We need the output face of a hollow robot joint, the piece that takes torque from the gear's toothed ring and passes it to the next link. With the ring's face as zero and outward positive, the ring is Ø110 with a Ø90 register 1.6 mm deep and twelve M5 screws on Ø100; the link seats at +14 on a Ø56 pilot, with twelve M6 screws and a 4 mm dowel on Ø76. A Ø42 × 4 mm shaft seal sits round a Ø35 shaft that ends at +3.3, and a Ø30 cable tube with a 26 mm bore must be held at its end; the joint gives 459 N m at peak and may see as much in tilting, the gear side is full of grease, and the yearly need is 1200.

The link's screws bite into this piece, and tilting pulls the hardest-loaded one with 4 × 459 / (12 × 0.076) = 2.0 kN, which its tightening must exceed. The torque asks for more: friction at 0.15 carries 459 N m only if each screw clamps with 459 / (12 × 0.15 × 0.038) = 6.7 kN. An M6 of class 8.8 gives about 9 kN at 10 N m. I choose 7075-T6 for thread strength without steel's weight, and turn it, since all but the holes is round.

A 5.5 mm rim takes the M5 heads. They end 3.5 mm below the link's seat, so the link passes over them. The hub inside them is Ø90, which just clears the heads and leaves solid metal round the M6 threads. Those run right through, over 15 mm, and need thread lock to keep the grease in.

A spigot 1.2 mm high centres the flange in the ring, and a 4 mm pilot centres the link. Inside, the seal has its own seat, and the tube is bonded in a socket 11.7 mm long, against a lip with the tube's own 26 mm bore.

The model, in CadQuery:

```python
"""Output flange 32. Flange sealant on the spline's face, and thread lock in the through holes, keep the gear's grease in.
The brief's zero, the face of the toothed ring (the spline), lies at z = 54 here."""

import cadquery as cq

CLEAR = {2.5: 2.9, 3: 3.4, 4: 4.5, 5: 5.5, 6: 6.6}
DOWEL_D = 4
DOWEL_PRESS = 0.02

# Sizes of one drive module. z = 0 is its seat in the casting, and +z points to its output.
# hat-type strain wave gear, with the outside and bolt circles of the SHF and SHG series
hat_rim = 4
roller_w = 24
spline_d = 110
spline_w = 13.5
spline_pcd = 100
spline_screw = (5, 25)  # thread, length
# output flange and the link on it
out_t = 14
out_rim = 5.5
hub_d = 90
register_d = 90
pilot_d = 56
link_pcd = 76
link_count = 12
link_screw = (6, 20)
tube_d = (30, 26)  # outside, bore
# rotor shaft
seal_d = 42
# frameless motor and its carrier
flange_t = 6
plate_t = 6

z_gear = flange_t + plate_t
z_ring = z_gear + hat_rim + roller_w
z_spline = z_ring + 0.5 + spline_w
z_out = z_spline + out_t

SPIGOT = 1.2
PILOT = 4
SEAL_W = 4

tube_end = z_out + PILOT - 2
back, rim, top = z_spline - SPIGOT, z_spline + out_rim, z_out + PILOT
register, pilot, seal = register_d / 2 - 0.02, pilot_d / 2 - 0.02, seal_d / 2
tube, bore = tube_d[0] / 2 + 0.015, tube_d[1] / 2

output_profile = [
    (seal + 0.3, back), (register - 0.3, back), (register, back + 0.3), (register, z_spline),
    (spline_d / 2, z_spline), (spline_d / 2, rim), (hub_d / 2, rim),
    (hub_d / 2, z_out - 0.4), (hub_d / 2 - 0.4, z_out), (pilot, z_out), (pilot, top - 0.5), (pilot - 0.5, top),
    (bore + 1, top), (bore, top - 1), (bore, tube_end), (tube, tube_end),
    (tube, back + SEAL_W + 1.5), (seal - 1, back + SEAL_W + 1.5),
    (seal - 1, back + SEAL_W), (seal, back + SEAL_W), (seal, back + 0.3),
]

flange = (
    cq.Workplane("XZ")
    .polyline(output_profile).close()
    .revolve(360, (0, 0, 0), (0, 1, 0))
    .copyWorkplane(cq.Workplane("XY", origin=(0, 0, z_out)))
    .polarArray(spline_pcd / 2, 0, 360, 12)
    .hole(CLEAR[spline_screw[0]])
    .polarArray(link_pcd / 2, 180 / link_count, 360, link_count)
    .hole(link_screw[0])
    .pushPoints([(link_pcd / 2, 0)])
    .hole(DOWEL_D - DOWEL_PRESS)
)

result = flange
```
